A wheeled dust extractor rests on two side members, and this is one of them. Take y = 0 at the upright's axis, rearward positive. An M12 bolt from above holds a castor underneath at y = -309; the upright's foot is held by M8 bolts at y = -105 and -35, with their heads on top. The rear axle's lug is welded underneath at y = 133, and a 30 mm square cross member meets the inner side at y = 0. A bag deck lies against the underside from -345 to 6, and a motor deck on top from about 15 to 210; the two faces are 30 mm apart. Behind, the member and its end closure must stay within y = 210. Jolts put up to 1,300 N on it near y = -105, carried by castor and axle. It works in damp, dusty rooms, and 4,000 are needed a year.

The job is a beam with flat faces for two decks and bolts through it, so I take 30 × 30 × 2 mm square tube in S235, sawn to 552 mm. It runs from y = -347 to 205, which leaves room for an end plug.

With 1,300 N at y = -105, between supports at -309 and 133, the moment is about 143 N·m. The foot's bolt holes leave a section modulus near 1,260 mm³, so the stress is about 113 MPa, under half of yield.

Bolts tightened across a hollow tube would pull its walls in. Each hole is therefore opened in the top wall only, to 18.25 mm for M12 and 12.25 mm for M8, to admit a crush sleeve. The bottom wall keeps 13 and 9 mm clearance holes, and the sleeve stands on it. All holes are drilled in one jig. The tube is powder coated after welding.

The part in CadQuery (millimetres):

```python
"""Rail."""

import cadquery as cq

CLEAR = {4: 4.5, 5: 5.5, 6: 6.6, 8: 9, 12: 13}  # clearance holes
TUBE = 30
TUBE_WALL = 2
TUBE_R = 3
HALF = TUBE / 2
CRUSH_D = {8: 12, 12: 18}
CRUSH_PLAY = 0.25
RAIL_FRONT = -347
RAIL_REAR = 205
CASTOR_Y = -309
FOOT_BOLTS = (-105, -35)


def square_tube(plane, length):
    bore = TUBE - 2 * TUBE_WALL
    outer = cq.Workplane(plane).rect(TUBE, TUBE).extrude(length).edges("|Y").fillet(TUBE_R)
    inner = cq.Workplane(plane).rect(bore, bore).extrude(length).edges("|Y").fillet(TUBE_R - TUBE_WALL)
    return outer.cut(inner)


def sleeved(body, d, places):
    """A bolt's hole through the square tube; the near wall is opened for its crush sleeve."""
    return (
        body.copyWorkplane(cq.Workplane("XY", origin=(0, 0, HALF)))
        .pushPoints(places)
        .cboreHole(CLEAR[d], CRUSH_D[d] + CRUSH_PLAY, 1.5 * TUBE_WALL)
    )


rail = square_tube(cq.Plane.named("XZ", origin=(0, RAIL_REAR, 0)), RAIL_REAR - RAIL_FRONT)
rail = sleeved(rail, 12, [(0, CASTOR_Y)])
rail = sleeved(rail, 8, [(0, y) for y in FOOT_BOLTS])

result = rail
```
